- Behind the front panel of a computer that runs round the clock at up to 40 °C, this part holds the fan and seats the dust filter.
- Datum: centre of the panel's 90 x 90 mm opening, on the panel's rear face; depth runs inward.
- Panel: flat 1 mm steel. Two nuts, 6.3 mm across and 1.5 mm high, stand on its rear face 52 mm left and right of centre.
- Fan: 80 x 80 x 25 mm, 85 g, air bore 76 mm, front face at depth 9 mm. Four 5 mm screws on a 71.5 mm square enter from the filter side.
- Filter: foam, 89 x 89 x 10 mm, changed from the front. Its cover lies 1 mm in front of the datum.
- About 11 l/s flows inward. Neither foam nor a 12 mm test finger may reach the blades.
- Room: 60 mm below centre, 59 mm above.
- Yearly need: 150.

Filter and fan sit one behind the other, so a single folded well serves both: foam in front of its floor, fan behind. It is 1 mm DC01 steel, laser cut, folded, spot welded to the panel and powder coated with it.

The well is 92 mm square inside, which leaves 1.5 mm round the foam. Its floor's front face is 9 mm behind the cover, so the 10 mm foam is pressed by 1 mm.

The floor is a mesh of 69 square holes, 6 mm wide with 1.5 mm webs. All lie wholly within the fan's 76 mm bore, so they leave about 2480 mm² for the air, which passes at 0.011 / 0.00248 = 4.4 m/s. They hold back the foam and, with the filter out, a finger: the blades turn only 5 mm behind the mesh's front face, and the tapered tip of the 12 mm test finger enters a hole by about 2 mm. Holes 10 mm wide would give the air more room, but let the tip in by about 10 mm, onto the blades. Four 5.3 mm holes take the fan's screws.

Only the upper and lower walls have lips, 12 mm wide, for welding. Lips at the sides would cover the two nuts. The side walls end 0.5 mm short of the panel, so the lips alone seat on it.

CAD program (build123d, mm):

```python
"""Fan bracket. A well for the filter, with the seat of an 80 mm fan. Its mesh keeps foam and fingers off the blades.
The origin is at the centre of the floor's rear face, 9 mm behind the panel's rear face; z runs toward the panel, y up."""

from build123d import *

T, R = 1, 1  # sheet, inside radius of every bend
BEND = R + T
RELIEF = 1
LIP_H = 12
CORNER_GAP = 0.5
FAN_BORE = 76
FAN_PITCH = 71.5
FAN_HOLES = [(u * FAN_PITCH / 2, v * FAN_PITCH / 2) for u in (-1, 1) for v in (-1, 1)]
WELL = 92
WELL_DEPTH = 9
MESH, MESH_PITCH = 6, 7.5  # lets a test finger's tip in by 2 mm; the blades turn 5 mm behind the mesh's front
X, Y, Z = Vector(1, 0, 0), Vector(0, 1, 0), Vector(0, 0, 1)
CUT = Mode.SUBTRACT
SIDES = (-1, 1)


def area(u0, u1, v0, v1, mode=Mode.ADD):
    """A rectangle between limits, in the open sketch."""
    with Locations(((u0 + u1) / 2, (v0 + v1) / 2)):
        Rectangle(abs(u1 - u0), abs(v1 - v0), mode=mode)


def rounds(d, places, mode=CUT):
    """Circles in the open sketch."""
    with Locations(*places):
        Circle(d / 2, mode=mode)


def flange(corner, toward, rise, length, height, t=T):
    """A square bend and its leg. The sheet runs toward the outer corner and turns to rise."""
    with BuildPart() as leg:
        with BuildSketch(Plane(corner, toward, toward.cross(rise))):
            with Locations((-R - t, R + t)):
                Circle(R + t)
                Circle(R, mode=CUT)
                Rectangle(R + t, R + t, align=(Align.MIN, Align.MAX), mode=Mode.INTERSECT)
            area(-t, 0, R + t, height)
        extrude(amount=length / 2, both=True)
    return leg.part


half = WELL / 2 + T
floor, side = 2 * (half - BEND), 2 * (half - BEND) - RELIEF
with BuildPart() as bracket:
    with BuildSketch():
        Rectangle(floor, side)
        Rectangle(side, floor)
        with Locations(*[cell for cell in GridLocations(MESH_PITCH, MESH_PITCH, 9, 9) if cell.position.length < (FAN_BORE - MESH) / 2]):
            Rectangle(MESH, MESH, mode=CUT)
        rounds(5.3, FAN_HOLES)
    extrude(amount=T)
    for s in SIDES:
        add(flange((s * half, 0, 0), s * X, Z, side, WELL_DEPTH - CORNER_GAP))
        add(flange((0, s * half, 0), s * Y, Z, side, WELL_DEPTH - BEND))
        add(flange((0, s * WELL / 2, WELL_DEPTH), Z, s * Y, side, LIP_H))

result = bracket.part
```
